- Base for the sliding dock that carries a pod to a load port's door. 200 a year; two people lift the port, so mass counts.
- Datum: top face on the centreline; y from the door's face, negative towards the operator.
- Side plates: inner faces at x ±165, with M5 screws at y -445, -335, -225 and -115, and 4 mm pull dowels at y -420 and -140, all 5 below the datum. The plate must lift out.
- Rails: 15 wide, 280 long, at x ±60, centred on y -200; five M4 screws each, 60 apart. The right one is set against two pins.
- Cylinder: M4 at (-15, -316) and (15, -416). Stop: M4 at (±12, -167).
- A post with cables, x -43 to -31 and 14 long, hangs through from the dock and travels between y -191 and -121.
- Other cables and hoses come up at both sides.
- Cable ties: saddles 14 x 10, each on one M3 screw, six under the plate and eight on top; the program lists their places.
- Load: pod 150 N and dock about 70 N, centred between y -236 and -166.
- Room: y -490 to -35.

The plate spans 330 mm between the side plates and is screwed through its edges. That sets the thickness: an M5 thread in a 10 mm edge keeps 2.5 mm of metal above and below. I mill it from 6061, 425 mm long, and anodise it.

Between rails and side plates the load needs only a strip at each end, so two windows of 56 x 320 mm go there. They save about 0.96 kg and let cables and hoses up from below. What remains still carries the dock. With the pod at the door, three quarters of the 220 N reach the rear strip, 55 mm wide. At the window's edge it sees 82 N · 78 mm / (55 · 10² / 6) = 7 MPa.

The hanging post gets a slot of its own, 22 x 98 mm. That is the post's 14 mm plus 70 mm of travel, with 7 mm over at each end.

The dowels are tight in this plate and slide in the side plates. Drawn outwards, they let it lift out.

CAD program (CadQuery, mm):

```python
"""Shelf plate."""

import cadquery as cq

DOCK_STROKE = 70
POD_Y = -166 - DOCK_STROKE
PLATE = 10
TIGHT = 0.02
PITCH = {2.5: 0.45, 3: 0.5, 4: 0.7, 5: 0.8, 6: 1, 8: 1.25, 10: 1.5}
DOWEL_D = 4
DOWEL_HOLE = 12
RAIL_PIN_INSET = 15


def both(v, about=0):
    return about - v, about + v


def grid(us, vs):
    return [(u, v) for u in us for v in vs]


def row(middle, pitch, count):
    return [middle + pitch * (k - (count - 1) / 2) for k in range(count)]


POST_FOOT_X = 175
SIDE_X = POST_FOOT_X - PLATE
SIDE_TO_SHELF, SHELF_DOWELS = [grid(row(-280, pitch, count), [-PLATE / 2]) for pitch, count in ((110, 4), (-280, 2))]
RAIL_W, RAIL_PITCH = 15, 60
DOCK_RAIL = 280
CYLINDER_LENGTH, CYLINDER_WIDTH = 116, 40
DOCK_RAIL_X = 60
DOCK_RAIL_Y = -200
DOCK_CYLINDER_Y = -308
DOCK_STOP_Y = -167
DOCK_STOP_SCREWS_X = both(12)
DOCK_FEED = (-35.5, 45)
TIES_BELOW = {"dock 1": (72, -309), "dock 2": (-72, -309), "valves 1": (72, -279),
              "valves 2": (-72, -279), "hoses 1": (-40, -255), "hoses 2": (75, -255)}
TIES_ABOVE = {"shelf 1": (154, -285), "shelf 2": (154, -395), "shelf 3": (60, -440), "shelf 4": (154, -180),
              "shelf 5": (125, -54), "shelf 6": (0, -52), "shelf 7": (-105, -54), "dock hoses": (-74, -378)}


def window(width, height, r, about):
    return cq.Workplane("XY").center(*about).rect(width, height).extrude(-PLATE).edges("|Z").fillet(r)


def drill(face, d, points, depth):
    """Round holes from a workplane; a negative depth runs against its normal."""
    return face.pushPoints(points).circle(d / 2).extrude(depth)


def tap(face, m, points, way, depth):
    """Blind M threads; the core hole goes two pitches deeper."""
    core = drill(face, m - PITCH[m], points, way * (depth + 2 * PITCH[m]))
    return core.union(drill(face, m, points, way * depth))


def rail_holes(length, middle=0):
    return row(middle, RAIL_PITCH, int(length // RAIL_PITCH) + 1)


def rail_pins(length, x, middle=0):
    """The master rail of a pair is pushed against two pins; the other is lined up by the slide."""
    return grid([x + (RAIL_W + DOWEL_D) / 2], both(length / 2 - RAIL_PIN_INSET, middle))


def cylinder_holes():
    """Mounting holes, along and across the rod from the body's front face."""
    return [(-8, CYLINDER_WIDTH / 2 - 5), (8 - CYLINDER_LENGTH, 5 - CYLINDER_WIDTH / 2)]


front, back = -470, -45
window_x, window_w, window_y, window_r = 115, 56, (-420, -100), 15
feed_slot, feed_r = (22, DOCK_STROKE + 28), 6
top = cq.Workplane("XY")
bottom = cq.Workplane("XY", origin=(0, 0, -PLATE))

plate = top.center(0, (front + back) / 2).rect(2 * SIDE_X, back - front).extrude(-PLATE)
for x in both(window_x):
    plate = plate.cut(window(window_w, window_y[1] - window_y[0], window_r, (x, sum(window_y) / 2)))
plate = plate.cut(window(*feed_slot, feed_r, (DOCK_FEED[0], POD_Y + DOCK_FEED[1] + DOCK_STROKE / 2)))

screws = (
    grid(both(DOCK_RAIL_X), rail_holes(DOCK_RAIL, DOCK_RAIL_Y))
    + [(-v, DOCK_CYLINDER_Y + u) for u, v in cylinder_holes()]
    + grid(DOCK_STOP_SCREWS_X, [DOCK_STOP_Y])
)
plate = plate.cut(drill(top, 4, screws, -PLATE))
plate = plate.cut(drill(top, DOWEL_D - TIGHT, rail_pins(DOCK_RAIL, DOCK_RAIL_X, DOCK_RAIL_Y), -PLATE))

for x, way in zip(both(SIDE_X), (1, -1)):
    side = cq.Workplane("YZ", origin=(x, 0, 0))
    plate = plate.cut(tap(side, 5, SIDE_TO_SHELF, way, depth=12))
    plate = plate.cut(drill(side, DOWEL_D - TIGHT, SHELF_DOWELS, way * DOWEL_HOLE))

# M3 for the tie saddles
plate = plate.cut(tap(bottom, 3, list(TIES_BELOW.values()), 1, 5.5))
plate = plate.cut(tap(top, 3, list(TIES_ABOVE.values()), -1, 5.5))

result = plate
```
